The rear casters of a mobile robot are shorter than the space under its deck. Design what fills the gap.

From the caster's swivel axis and the underside of the 6 mm steel deck:
- The caster's top face lies 71 mm below the deck.
- Its plate is 84 mm across the robot, 104 mm along it and 4 mm thick, with 9 mm holes at 60 x 80 mm.
- The deck's edges are 66 mm away to the side and 119 mm to the rear.
- At the right caster only, two M5 screws of the rear scanner come up through the deck 73 mm behind the axis, 2 and 46 mm toward the robot's side. Their heads, 8.5 mm across, lie under the deck. A 20 mm hole for the bumper's leads lies 75 mm ahead of the axis and 47 mm toward the side.

The wheel touches the floor 28 mm off the swivel axis, in any direction. Plan for 1 kN on one caster, bumps included. The screws must go in from below, since nobody can hold a nut above. Two per robot, 120 a year, on indoor concrete.

I bend one strip of 8 mm S235 into a U and weld its two legs to the deck. It is 88 mm wide and 136 mm long, a little more than the caster's plate. The bend has 12 mm inside radius.

The thickness comes from the screws. M8 threads cut through the web have one diameter of engagement, so the caster is fitted from below without nuts.

Bending is mild. With the wheel trailing along the robot, one row of screws takes 500 + 28,000 / 80 = 850 N. Treating the web as a beam on its legs, that gives 17 N m at this row. The section there, less two holes, has 768 mm³, so the stress is about 22 MPa.

One compromise: the outside bends leave 96 mm of flat, so the caster's plate overhangs it by 4 mm at each end. The screws sit well within the flat.

The right bracket can't be welded along its whole outside. Its rear leg clears the nearer scanner screw's head by only 73 - 4.25 - 68 = 0.75 mm, so the outside bead keeps 10 mm from each screw's centre. That leaves 24 + 36 = 60 mm of bead, which is enough: the wheel's load mostly presses the leg against the deck, and even if the whole 1 kN pulled on this bead, a 3 mm throat would see about 1,000 / (60 x 3) = 5.6 MPa. The front leg's corner covers 2.4 mm of the lead hole, so its outside bead ends 35 mm from the axis on that side.

A bent and welded bracket can stray by 1 mm, more than the 0.75 mm at the screw's head. So the right one is tacked with its rear leg against a stop: an M5 screw with a 10 mm washer, put in the nearer scanner hole from below, holds the leg at 73 - 5 = 68 mm.

CAD program (FreeCAD, mm):

```python
"""Caster bracket. z = 0 is the floor, on the caster's swivel axis; the deck's underside lies at z = 171. y runs along the robot."""

import FreeCAD as App
import Part
from FreeCAD import Vector

CHASSIS_DECK_Z = 171
CASTER_H = 100
CASTER_HOLES = (60, 80)
CASTER_PLATE = (84, 104, 4)
CASTER_BRACKET_T = 8


def rounded_block(half, z, radius):
    """A block from z up to the deck, its two lower edges along x rounded."""
    width = CASTER_PLATE[0] + 4
    block = Part.makeBox(width, 2 * half, CHASSIS_DECK_Z - z, Vector(-width / 2, -half, z))
    edges = [e for e in block.Edges
             if abs(e.CenterOfMass.z - z) < 1e-6 and abs(e.CenterOfMass.y) > half / 2]
    return block.makeFillet(radius, edges)


def both(value):
    return (-value, value)


def caster_screws(z):
    return [Vector(x, y, z) for x in both(CASTER_HOLES[0] / 2) for y in both(CASTER_HOLES[1] / 2)]


half, t, r = 68, CASTER_BRACKET_T, 12
bracket = rounded_block(half, CASTER_H, r + t).cut(rounded_block(half - t, CASTER_H + t, r))
for place in caster_screws(CASTER_H):
    bracket = bracket.cut(Part.makeCylinder(8 / 2, t, place))

result = bracket
Part.show(result)
```
